When a 3D printer changes filament, it drops molten waste on a small tray. We need a cover for the plastic wall beside that tray: melt must not stick to the wall, and the nozzle's tip must be swept clean as wall and nozzle pass each other.

All in mm, z from the beam's centre line, x forward. The wall runs along x, is 1.8 thick at its foot (z −54) and 1.5 at its top (z −40.2). It stands free between the slider's body at x 33 and the tray's bend, which begins at x 55. The tray's floor is z −54. The nozzle crosses at x 45. Its tip is at z −38.5, has a flat of 1.2 and may be at 300 °C for a moment.

The cover must go on from above without tools and be replaceable. 300,000 a year.

Brief contact with a 300 °C nozzle and melt that must not stick both point to silicone. The section is constant, so it is extruded as a simple saddle and cut to length.

Its slot is 1.5 mm wide. The wall is as thin at the top but 1.8 mm at the foot, so the sleeve starts easily and grips harder as it goes down. No glue is needed, and it pulls off again. Sides 1.1 mm thick keep the melt off the plastic.

On top stands a lip 1 mm high, tapering from 1.2 to 0.8 mm, thin enough to bend under the nozzle. It ends at z −38.2, so it overlaps the tip by 0.3 mm: it touches the flat without climbing far up the cone.

The sleeve is 21.8 mm long, from x 33.2 to 55. It clears the slider's body and stops where the tray's bend begins, so it stands flat on the floor.

The model, in CadQuery:

```python
"""Wiper sleeve. It keeps the melt off the slider's wall, and its lip sweeps the nozzle's tip."""

import cadquery as cq

WIPER_Y = (-137, -105)
WIPER_Z = (-54, -39)
NOZZLE_Z = -38.5

WIPER_X, WIPER_FRONT, WIPER_WALL, WIPER_WALL_TOP, WIPE_DEPTH = (-3, 33), 57, WIPER_Y[1] - 1, WIPER_Z[1] - 1.2, 0.3
TRAY_R = 2

y, low, top, lip = WIPER_WALL, WIPER_Z[0], WIPER_WALL_TOP, NOZZLE_Z + WIPE_DEPTH
start, end = WIPER_X[1] + 0.2, WIPER_FRONT - TRAY_R
side = [(0.75, top), (0.75, low), (1.85, low), (1.85, top + 1), (0.6, top + 1), (0.4, lip)]

sleeve = (
    cq.Workplane("YZ", origin=(start, y, 0))
    .polyline(side + [(-across, z) for across, z in reversed(side)])
    .close()
    .extrude(end - start)
    .edges("|X")
    .edges("<Y or >Y")
    .edges(">Z")
    .fillet(0.6)
)

result = sleeve
```
